This is the top of a welded steel housing, and it carries a 12 kg cabinet and an air manifold. Measure back from the front wall's face, which is machined after welding and must stand 1 mm proud, and across from the inside of the far wall. The front wall and a bulkhead 277 mm back support it from below, 10 mm under the cabinet's floor. The housing ends at 400 mm. The side walls are 214 mm apart inside, and a 12 mm bundle of tubes must pass down along the near one, beside the cabinet's edge at 159 mm. The bundle comes up again at 145 back and 87 across, through a grommet whose Ø27.5 rim hangs 2.5 mm below the cabinet. M6 screws come from above: for the cabinet at 105 and 360 back, 12 and 117 across; for the manifold at 53 back, 22 and 100 across. Twelve a year.

The supports lie 10 mm below the cabinet's floor, so a 10 mm plate brings the surface level without packing. It is S235, like a weldment wants, laser-cut to outline, then drilled and tapped in a jig and painted with the housing.

The plate is 399 mm long. It begins 1 mm behind the front wall's face, so the cutter that faces the wall never touches it. Across, it stops at 159 mm, in line with the cabinet's edge. That leaves a slot 55 mm wide along the near wall for the tubes, with room for a hand.

The grommet's rim hangs below the cabinet, so the opening there is Ø36 and clears it by about 4 mm all round. All six M6 threads go right through: 10 mm of plate is ample thread for a 12 kg cabinet, and a through hole is easy to clear of paint and chips.

The model, in FreeCAD:

```python
"""Deck.

x runs back, and the front wall's face is at x = 25. y runs toward the far wall, whose inside is at y = 107.
The cabinet's floor lies on the deck's top, at z = 425.
"""

import FreeCAD as App
import Part
from FreeCAD import Vector

SIDES = (-1, 1)
PLATE_T = 25
PLATE_Z = (105, 425)
TOP_Z = PLATE_Z[1]
REAR_X = 425
HOUSING_X = PLATE_T + 1  # the front wall stands 1 proud of the rest, and is faced after welding
WALL, HOUSING_HALF = 10, 117
INNER_HALF, DECK_Z = HOUSING_HALF - WALL, TOP_Z - WALL
GROMMET_AT = (170, 20)
DECK_HOLE = 36
CABINET_Y = (-52, 120)
CABINET_BOLTS = [(x, y) for x in (130, 385) for y in (-10, 95)]
CHANNEL_Y = 46
CHANNEL_PITCH = 26
CHANNEL_Z = 473
MANIFOLD_AT = (28, CHANNEL_Y, CHANNEL_Z)  # its origin: the mouth of the middle channel
MANIFOLD_BOLTS = [(50, s * 1.5 * CHANNEL_PITCH) for s in SIDES]


def drilled(d, places):
    """Cylinders of diameter d through the deck, at places in x and y."""
    return [Part.makeCylinder(d / 2, WALL, Vector(x, y, DECK_Z)) for x, y in places]


def block(x, y, z):
    """A box between two values of x, of y and of z."""
    return Part.makeBox(x[1] - x[0], y[1] - y[0], z[1] - z[0], Vector(x[0], y[0], z[0]))


MANIFOLD_FEET = [(MANIFOLD_AT[0] + x, MANIFOLD_AT[1] + y) for x, y in MANIFOLD_BOLTS]
DECK_Y = (CABINET_Y[0], INNER_HALF)  # the gap on the near side lets the tubes down
DECK_CUT = drilled(DECK_HOLE, [GROMMET_AT])
DECK_HOLES = drilled(6, CABINET_BOLTS + MANIFOLD_FEET)  # M6, at the thread's major diameter

part = block((HOUSING_X, REAR_X), DECK_Y, (DECK_Z, TOP_Z))
result = part.cut(DECK_CUT + DECK_HOLES)
Part.show(result)
```
